- Purpose: hold the open inner ends of two brush-core cups in line on their common axle, in the middle of a pool cleaner.
- Datum: machine's centre plane and the axle's axis.
- Cups: 53 mm bore at the mouth, narrowing by 0.6 degrees a side; mouths 1.2 mm to either side of the centre plane, inside empty for well over 10 mm.
- Axle: 8 mm, plain here, turning with the cups.
- Brush sleeve: 58 mm bore, passes over the joint.
- No torque: the cups are pinned to the axle at their outer ends. It only carries the brush's pressure on the floor.
- Under water, 46 rpm.
- Quantity: 50,000 a year.

A disc with a spigot on each side does the job, the same both ways so that it cannot go in wrong. It is moulded in polypropylene, since it carries no torque and hardly moves against its neighbours.

The 2 mm disc reaches out to 58 mm and keeps the cups apart, with 0.2 mm of play on either side. The spigots are 52.8 mm across, 0.1 mm smaller in radius than the cups' mouths, and go 5.3 mm into them. They are rings about 2 mm thick and not solid, which matches the disc and avoids sink marks. Their ends are chamfered to find the cups.

The hub is 10 mm long with an 8.2 mm bore, so it slides along the axle to its place. A 4 mm land in the middle of the bore carries; both ends have draft, because the mould parts in the disc's mid-plane.

The part in build123d (millimetres):

```python
"""Roller centre. Carries the open ends of both roller halves on the axle."""

from math import acos, radians, sin, tan
from build123d import *

DRAFT = 0.6
LEAD_IN = 0.5
PLAY = 0.2                                  # wet plain bearings let sand through
BORE_LAND = 4
SHAFT_D = 8
ROLLER_R = 29
ROLLER_WALL = 2.5
ROLLER_GAP = 1.2
SLOPE = tan(radians(DRAFT))


def outline(points):
    """A face through corners (u, v) or (u, v, radius)."""
    ends = []
    for before, here, after in zip(points[-1:] + points[:-1], points, points[1:] + points[:1]):
        corner = Vector(*here[:2])
        if len(here) < 3:
            ends.append([corner])
            continue
        a, b = ((Vector(*p[:2]) - corner).normalized() for p in (before, after))
        half = acos(a.dot(b)) / 2
        leg = here[2] / tan(half)
        ends.append([corner + a * leg, corner + (a + b).normalized() * (here[2] / sin(half) - here[2]), corner + b * leg])
    edges = []
    for here, after in zip(ends, ends[1:] + ends[:1]):
        if len(here) == 3:
            edges.append(Edge.make_three_point_arc(*here))
        if (after[0] - here[-1]).length > 1e-6:
            edges.append(Edge.make_line(here[-1], after[0]))
    face = Face(Wire(edges))
    return face if face.normal_at().Z > 0 else -face


def turned(profile, at=(0, 0, 0)):
    """A round body from its (radius, height) profile."""
    return Solid.revolve(Plane.XZ * outline(profile), 360, Axis.Z).moved(Location(at))


def shaft_hole(d, start, end, land=BORE_LAND):
    """A moulded bore along z: a land in the middle, where the core pins meet, and draft toward both ends."""
    middle, waist = (start + end) / 2, d / 2
    mouth = waist + ((end - start - land) / 2 - LEAD_IN) * SLOPE
    return turned([(0, start), (mouth + LEAD_IN, start), (mouth, start + LEAD_IN), (waist, middle - land / 2), (waist, middle + land / 2), (mouth, end - LEAD_IN), (mouth + LEAD_IN, end), (0, end)])


spigot, hub, web = ROLLER_R - ROLLER_WALL - 0.1, SHAFT_D / 2 + 2.3, ROLLER_GAP - 0.2
half = [(ROLLER_R, web), (spigot, web), (spigot - 0.1, 6), (spigot - 0.6, 6.5), (spigot - 1.9, 6.5), (spigot - 2, web), (hub, web), (hub - 0.1, 5), (0, 5)]
with BuildPart() as centre:
    add(turned(half + [(r, -z) for r, z in half[::-1]]))
    add(shaft_hole(SHAFT_D + PLAY, -5, 5), mode=Mode.SUBTRACT)

result = centre.part
```
